The basket joins a car subwoofer's 17 kg motor to its box and carries the cone's springs. Measured from the box face, the motor's front is 137 mm behind, with a 183.9 mm spigot and six M6 tapped holes on a 152 mm circle. A spider ring, 215 to 230 mm across, sits 95 mm behind; its 3.5 mm wide groove, on a mean diameter of 222.5 mm, must allow 0.7 mm of sideways shift before gluing. A foam surround fits round a 302 mm wall and on a ledge 8 mm ahead, and a clip ring of 317 mm inside diameter hooks behind that ledge. The box has a 268 mm cut-out and eight M5 screws on 290 mm, with a gasket 5 mm wide and 3 mm thick outside them. A terminal board takes two M4 screws 46 mm apart, 109.5 mm off the axis and 117 mm behind. Loads are 430 N along the axis, reversing, and 1600 N sideways on the motor. Air pumped by the spider must escape. 10,000 a year.

One piece has to locate motor, spider, surround and box on one axis, and 10,000 a year pays for a die, so it is die-cast in A380 aluminium. The body starts at 266 mm, 1 mm inside the cut-out all round, and narrows toward the motor.

Six pairs of legs each end in one foot over one M6 screw, so the sideways load spreads round the circle. The legs are 6 mm deep at the knee and 4 mm at the flange. The windows between the pairs let the air out, and the die halves meet there. Pockets core out the thick knees.

A lip under each foot, bored to 184 mm, centres the basket on the motor. The spider band carries a 2.1 mm tongue, which leaves 0.7 mm each side in the ring's groove. The gasket lies in a 2 mm rebate outside the screws, and the land inside it bears on the box. Feet, pilot and holes are machined after casting.

The part in FreeCAD (millimetres):

```python
"""Basket. Z runs forward along the axis, and the box face lies at z = -1.
With stock, the casting before it is drilled and its feet are faced and bored."""

import math
import FreeCAD as App
import Part
from FreeCAD import Vector

RIM_R = 160
CLAMP_T = 1.5
FLANGE_Z, FLANGE_T, FLANGE_R, LEDGE_R, LEDGE_T = -1, 5, 155.5, 158.2, 5.5
WALL_R, WALL_Z = 151, 12.5  # upright wall inside the surround's skirt
MOUNT_HOLES, MOUNT_PCD, MOUNT_D, HEAD_SEAT, CUT_OUT = 8, 290, 5.5, 9, 268  # for the box's ISO 4762 M5 screws and its cut-out
LAND_R = 149.5
REBATE = 2
LEDGE_Z = CLAMP_T + LEDGE_T
PAIRS, FIRST_PAIR = 6, 30
LEG_R, LEG_ROOT, LEG_T, LEG_EDGE, KNEE_R, KNEE_Z, TOE_R, FOOT_Z, FOOT_T = CUT_OUT / 2 - 1, 4, 6, 1.2, 125.5, -99, 104, -138, 6
PILOT_R, PILOT_H, PILOT_W = 92, 3, 3  # a lip under each foot centres the basket on the top plate
PAIR_HALF, PAIR_TAPER, PAIR_SPREAD = 33.5, 6, 17  # half width at the knee, and the sides' slopes in degrees
SLOT_HALF, SLOT_TAPER, SLOT_FLOOR = 16, 6.5, 114
BAND_R, BAND_W, BAND_Z, BAND_T, TONGUE_H, TONGUE_PLAY = 115, 7.5, -96, 4, 2.5, 0.7
SKIRT_Z, WINDOW_CORNER, APRON_HALF, APRON_Z = -30, 4, 31, -108
KNEE_POCKET, POCKET_ANGLE = ((113.5, -93, 14, 9), (111.5, -117, 10, 2.5)), 9.5  # cores out each knee: radius, height and size at its ends
FLOOR_R, FLOOR_W, FLOOR_GAP, RIB_Y, RIB_T = 62, 22, 2.5, 10, 3.5  # air passes under the floor ring
SCREW_R = 76
SCREW_HOLE = 6.6
BOSS_TAP = (4, 11, 3.3, 13.5)
FLOOR_Z, SEAT_R = FOOT_Z + FOOT_T, BAND_R - BAND_W
RING_T = 2
BOARD_X = -109.5
BOARD_Z = -122
BOARD_T = 4
BOSS_PITCH = 46
BOSS_D = 8.2
BOSS_Z = BOARD_Z + BOARD_T
BOSS_YS = (-BOSS_PITCH / 2, BOSS_PITCH / 2)

ORIGIN, X_AXIS, Y_AXIS, Z_AXIS = Vector(0, 0, 0), Vector(1, 0, 0), Vector(0, 1, 0), Vector(0, 0, 1)


def tan(degrees):
    return math.tan(math.radians(degrees))


def outline(*corners):
    """A closed outline; a third number rounds that corner."""
    points = [Vector(c[0], c[1], 0) for c in corners]
    bends = []
    for i, corner in enumerate(corners):
        p = points[i]
        if len(corner) < 3:
            bends.append((p,))
            continue
        radius = corner[2]
        back = (points[i - 1] - p).normalize()
        ahead = (points[(i + 1) % len(points)] - p).normalize()
        half = back.getAngle(ahead) / 2
        reach = radius / math.tan(half)
        middle = (back + ahead).normalize() * (radius / math.sin(half) - radius)
        bends.append((p + back * reach, p + middle, p + ahead * reach))
    edges = []
    for i, bend in enumerate(bends):
        if len(bend) == 3:
            edges.append(Part.Arc(*bend).toShape())
        edges.append(Part.LineSegment(bend[-1], bends[(i + 1) % len(bends)][0]).toShape())
    return Part.Wire(edges)


def slot(r, length, width):
    """A slot across the x axis at radius r, with round ends."""
    h, s = width / 2, (length - width) / 2
    a, b, c, d = Vector(r + h, -s, 0), Vector(r + h, s, 0), Vector(r - h, s, 0), Vector(r - h, -s, 0)
    return Part.Wire([
        Part.LineSegment(a, b).toShape(),
        Part.Arc(b, Vector(r, s + h, 0), c).toShape(),
        Part.LineSegment(c, d).toShape(),
        Part.Arc(d, Vector(r, -s - h, 0), a).toShape(),
    ])


def turned(*corners):
    """An outline in radius and height, revolved about Z."""
    return Part.Face(outline(*corners).rotated(ORIGIN, X_AXIS, 90)).revolve(ORIGIN, Z_AXIS, 360)


def lofted(*levels):
    """A loft through outlines, each given with its height."""
    return Part.makeLoft([wire.translated(Vector(0, 0, z)) for wire, z in levels], True)


def around(shape, count, first=0):
    """Copies of a body, evenly turned about Z."""
    return [shape.rotated(ORIGIN, Z_AXIS, first + i * 360 / count) for i in range(count)]


def tapped_hole(d, depth, drill, drilled):
    return turned((0, 0), (d / 2, 0), (d / 2, depth), (drill / 2, depth), (drill / 2, drilled), (0, drilled + 0.3 * drill))


def sector(half, spread):
    """A wedge about +x, 2 x half wide at the knee, that narrows toward the motor."""
    def level(z):
        side = [(x, half + (x - KNEE_R) * tan(spread) + (z - KNEE_Z) * tan(PAIR_TAPER)) for x in (FLOOR_R - 10, RIM_R)]
        return outline(*[(x, -y) for x, y in side], *side[::-1]), z
    return lofted(level(FOOT_Z - 5), level(0))


def window():
    """The wide window about +x. It lies between two pairs, and begins behind a skirt that joins them."""
    side = [(x, x * tan(180 / PAIRS)) for x in (FLOOR_R - 10, LEG_R + 5)]
    base = Part.Face(outline(*[(x, -y) for x, y in side], *side[::-1]))
    room = base.translated(Vector(0, 0, SKIRT_Z)).extrude(Vector(0, 0, FOOT_Z - 4 - SKIRT_Z))
    pair = sector(PAIR_HALF, PAIR_SPREAD)
    for angle in (-180 / PAIRS, 180 / PAIRS):
        room = room.cut(pair.rotated(ORIGIN, Z_AXIS, angle))
    top_edges = [e for e in room.Edges if e.CenterOfMass.z > SKIRT_Z - 0.001]
    return room.makeFillet(WINDOW_CORNER, sorted(top_edges, key=lambda e: e.Length)[-2:])


def leg_slot():
    """The rounded groove that parts the two legs of a pair and runs out in the foot."""
    def level(z):
        floor = SLOT_FLOOR + (z - BAND_Z) * (LEG_R - KNEE_R) / (FLANGE_Z - KNEE_Z)
        near, far = (SLOT_HALF + (x - KNEE_R) * tan(PAIR_SPREAD) - (z - KNEE_Z) * tan(SLOT_TAPER) for x in (floor, RIM_R))
        return outline((floor, -near, 0.65 * near), (RIM_R, -far), (RIM_R, far), (floor, near, 0.65 * near)), z
    return lofted(level(FOOT_Z), level(FLANGE_Z))


def leg_inside():
    """The inner face of foot and leg, from the floor to the flange."""
    return [(TOE_R - 4, FLOOR_Z, 3), (SEAT_R - 2, FLOOR_Z + 10, 5), (SEAT_R - 0.5, BAND_Z - BAND_T), (BAND_R - 1, BAND_Z - BAND_T / 2),
            (BAND_R - 1, BAND_Z), (KNEE_R - LEG_T, BAND_Z, 1), (LEG_R - LEG_ROOT, FLANGE_Z)]


def leg_outside(edge):
    """Whether an edge runs up the outer face of leg or knee."""
    p = edge.valueAt(edge.getParameterByLength(edge.Length / 2))
    lean = (LEG_R - KNEE_R) / (FLANGE_Z - KNEE_Z) if p.z > KNEE_Z else (KNEE_R - TOE_R) / (KNEE_Z - FOOT_Z)
    rises = abs(edge.Vertexes[-1].Z - edge.Vertexes[0].Z) > 0.1
    return rises and abs(math.hypot(p.x, p.y) - KNEE_R - lean * (p.z - KNEE_Z)) < 0.3 and FOOT_Z + 1 < p.z < BAND_Z / 2


stock = 0

sole, pilot = FOOT_Z - stock, PILOT_R - stock
wall = turned((LEG_R, FLANGE_Z), (KNEE_R, KNEE_Z, 3), (TOE_R, FOOT_Z), (PILOT_R + PILOT_W + 0.3, FOOT_Z), (PILOT_R + PILOT_W, FOOT_Z - PILOT_H),
              (pilot, FOOT_Z - PILOT_H), (pilot - stock / 2, sole), (FLOOR_R + 4, sole), (FLOOR_R + 3, FLOOR_Z), *leg_inside())
wall = wall.cut(around(window(), PAIRS, FIRST_PAIR + 180 / PAIRS))
wall = wall.makeFillet(LEG_EDGE, [e for e in wall.Edges if leg_outside(e)])

rib = lofted(*[
    (outline((start, RIB_Y - thick / 2), (end, RIB_Y - thick / 2), (end, RIB_Y + thick / 2), (start, RIB_Y + thick / 2)), z)
    for z, start, end, thick in ((FLOOR_Z - 1, FLOOR_R + 6, TOE_R + 1, RIB_T), (APRON_Z, SEAT_R - 3, SEAT_R + 1, RIB_T / 2))
])
pocket = lofted(*[(slot(r, long, wide), z) for r, z, long, wide in KNEE_POCKET])
apron = turned((BAND_R - 4.5, BAND_Z - 2), (BAND_R - 0.5, BAND_Z - 2), (BAND_R - 1, APRON_Z, 1), (BAND_R - 4, APRON_Z, 1))
apron = apron.common(sector(KNEE_R * tan(APRON_HALF), APRON_HALF))

inner, outer = SEAT_R + RING_T + TONGUE_PLAY, BAND_R - RING_T - TONGUE_PLAY
band = turned((SEAT_R, BAND_Z), (inner, BAND_Z, 0.6), (inner + 0.2, BAND_Z + TONGUE_H), (outer - 0.2, BAND_Z + TONGUE_H), (outer, BAND_Z, 0.6),
              (BAND_R, BAND_Z), (BAND_R - 0.2, BAND_Z - BAND_T), (SEAT_R - 0.5, BAND_Z - BAND_T))  # band under the spider ring
floor_ring = turned((FLOOR_R, FLOOR_Z), (FLOOR_R + FLOOR_W, FLOOR_Z), (FLOOR_R + FLOOR_W - 0.3, FOOT_Z + FLOOR_GAP, 1),
                    (FLOOR_R + 0.3, FOOT_Z + FLOOR_GAP, 1))
basket = (
    band.fuse(floor_ring)
    .fuse(wall)
    .fuse(around(rib, PAIRS, FIRST_PAIR))
    .fuse(around(rib.mirror(ORIGIN, Y_AXIS), PAIRS, FIRST_PAIR))
    .fuse(around(apron, 2, 90))
    .cut(around(leg_slot(), PAIRS, FIRST_PAIR))
)
for a in (-POCKET_ANGLE, POCKET_ANGLE):
    basket = basket.cut(around(pocket, PAIRS, FIRST_PAIR + a))

top, mouth, rebate = FLANGE_Z + FLANGE_T, LEG_R - LEG_ROOT, FLANGE_Z + REBATE
flange = turned((mouth, FLANGE_Z), (LAND_R, FLANGE_Z), (LAND_R + 0.2, rebate), (FLANGE_R, rebate), (FLANGE_R + 0.2, CLAMP_T),
                (LEDGE_R - 0.1, CLAMP_T), (LEDGE_R, top), (LEDGE_R - 0.1, LEDGE_Z), (WALL_R + 0.3, LEDGE_Z), (WALL_R, WALL_Z, 0.7),
                (WALL_R - 1.1, WALL_Z), (WALL_R - 1.7, WALL_Z - 0.6), (WALL_R - 2.2, top, 0.8), (mouth + 5.5, top, 3),
                (mouth + 0.3, FLANGE_Z + 1.2, 1))  # flange, ledge and wall; the mouth is bevelled to clear the roll on the back stroke
basket = basket.fuse(flange)

# a seat for each screw's head, let into the wall
seat = Part.makeCone(HEAD_SEAT / 2, HEAD_SEAT / 2 + 0.2, WALL_Z, Vector(-MOUNT_PCD / 2, 0, top - 0.3))
basket = basket.cut(around(seat, MOUNT_HOLES, 180 / MOUNT_HOLES))

for y in BOSS_YS:
    boss = Part.makeCone(BOSS_D / 2, BOSS_D / 2 + (BAND_Z - BOSS_Z) * tan(1.2), BAND_Z - BOSS_Z, Vector(BOARD_X, y, BOSS_Z))
    basket = basket.fuse(boss)
    if not stock:
        basket = basket.cut(tapped_hole(*BOSS_TAP).translated(Vector(BOARD_X, y, BOSS_Z)))

if not stock:
    mount_hole = Part.makeCylinder(MOUNT_D / 2, FLANGE_T, Vector(MOUNT_PCD / 2, 0, FLANGE_Z))
    screw_hole = Part.makeCylinder(SCREW_HOLE / 2, FOOT_T, Vector(SCREW_R, 0, FOOT_Z))
    basket = basket.cut(around(mount_hole, MOUNT_HOLES, 180 / MOUNT_HOLES)).cut(around(screw_hole, PAIRS, FIRST_PAIR))

result = basket.removeSplitter()
Part.show(result)
```
